Inside a cleanroom robot's hollow arm, a 5 mm cable and a 6 mm vacuum tube run side by side and drop through an 18 mm hole in the aluminium floor, which is 7 mm thick there. They flex whenever the elbow turns, and the hole's edge would wear them through. This part lines the hole. The hole's centre is 56 mm from the elbow's axis, and the foot of a cast boss reaches out to 42 mm from that axis. There is no load but the cables' light rubbing. Each robot has two arms with one hole each, so 120 are made a year.

Cable jackets want a way through without metal edges. PA12 is kind to them. The part is a small bush, printed in nylon powder in batches.

Its bore is 15.2 mm. Cable and tube together measure 11 mm, so they can shift and twist without jamming. The outside is 17.6 mm, which leaves 0.2 mm all round in the hole for the adhesive that holds it.

A flange 22 mm across and 2 mm thick rests on the floor and sets the depth. It ends 45 mm from the elbow's axis, 3 mm clear of the boss.

The sleeve stands 1 mm out below the floor, so the cables never touch the hole's lower edge. But they rub on the sleeve's own lower mouth as they turn toward the elbow below it, and a square inner edge there would chafe them. So that edge is rounded by 0.6 mm, half of the 1.2 mm wall. The upper mouth is bevelled by 1.5 mm, where they bend over into the arm.

The part in CadQuery (millimetres):

```python
"""Cable guide."""

import cadquery as cq

LINK_FLOOR = 7
CABLE_GUIDE = (15.2, 17.6)
GUIDE_FLANGE = (22, 2)
MOUTH_ROUND = 0.6  # on the lower mouth's inner edge, where the cables turn toward the elbow

(bore, outside), flange, top = CABLE_GUIDE, GUIDE_FLANGE[0], LINK_FLOOR + GUIDE_FLANGE[1]
bush = (
    cq.Workplane("XZ")
    .polyline([
        (bore / 2, -1),
        (outside / 2, -1),
        (outside / 2, LINK_FLOOR),
        (flange / 2, LINK_FLOOR),
        (flange / 2, top),
        (bore / 2 + 1.5, top),
        (bore / 2, top - 1.5),
    ])
    .close()
    .revolve(360, (0, 0, 0), (0, 1, 0))
    .faces("<Z")
    .edges(cq.selectors.RadiusNthSelector(0))
    .fillet(MOUTH_ROUND)
)

result = bush
```
